In the relief valve of a sealed outdoor transformer, a flat rubber disc 18 mm across has to close on a seat that lets gas out at 25 kPa and stays tight below that, also when the cold tank draws about 30 kPa of vacuum. Heights are from the aluminium valve body's flange face: a 16 mm inlet bore runs from 2.5 to 9 mm, with an open recess below it, and leads into a 20.5 mm chamber whose side outlet, 9 mm wide, reaches up to 18.2 mm and may let in water. The disc closes at 21 mm under 3.85 N from spring and poppet and lifts by 6 mm; 1,500 valves are built a year.

The opening pressure fixes the sealing line: 3.85 N/0.025 MPa = 154 mm², a circle of 14 mm. The nozzle's upper end is therefore 15 mm outside and 13 mm inside, with both edges rounded 0.4 mm, so the disc seals on a narrow crown at 14 mm.

The closing force is small, 3.85/(π × 14) = 0.09 N per mm of lip, so any bruise would leak. I turn the part from brass, which does not rust, with lip, bore and press seat in one chucking, and it is not tumbled.

The lip stands 2.8 mm above the top of the outlet. Water that gets in collects in the gutter round the nozzle and drains out again before it reaches the disc.

The shank is 0.05 mm larger than its bore and is pressed in from below with sealant, up to a 19 mm flange. Gas pressure then pushes the seat home. The 13 mm bore passes 133 mm² against the outlet's 64, so it does not throttle.

The model, in build123d:

```python
"""Valve seat. A nozzle with a round lip, pressed into the body from below, with sealant, as far as its flange."""

from build123d import *

PRESS = 0.05  # interference of the shank in the body's inlet bore, on the diameter
FITTING_GAP = 2.5
VALVE_INLET = 16
VALVE_FLOOR = 9
VALVE_SEAT, SEAT_D, SEAT_BORE, SEAT_LIP_R, SEAT_FLANGE_D, SEAT_FLANGE_T = 21, 15, 13, 0.4, 19, 2  # the lip seals on a line of 14, above the outlet


def outline(*corners, plane=Plane.XY):
    """A closed outline of corners (u, v) or (u, v, radius)."""
    with BuildSketch(plane) as sketch:
        with BuildLine():
            Polyline(*[c[:2] for c in corners], close=True)
        make_face()
        for u, v, radius in (c for c in corners if len(c) == 3):
            fillet(sketch.vertices().sort_by_distance((u, v, 0))[0], radius)
    return sketch.sketch


def half_section(*corners):
    """The half section (r, z) of a round piece."""
    return outline(*corners, plane=Plane.XZ)


r, bore, fit, flange, foot = SEAT_D / 2, SEAT_BORE / 2, (VALVE_INLET + PRESS) / 2, SEAT_FLANGE_D / 2, FITTING_GAP - SEAT_FLANGE_T
with BuildPart() as part:
    revolve(half_section((bore, foot), (flange, foot), (flange, FITTING_GAP), (fit, FITTING_GAP), (fit, VALVE_FLOOR), (r, VALVE_FLOOR + 2),
                         (r, VALVE_SEAT, SEAT_LIP_R), (bore, VALVE_SEAT, SEAT_LIP_R)), Axis.Z)

result = part.part
```
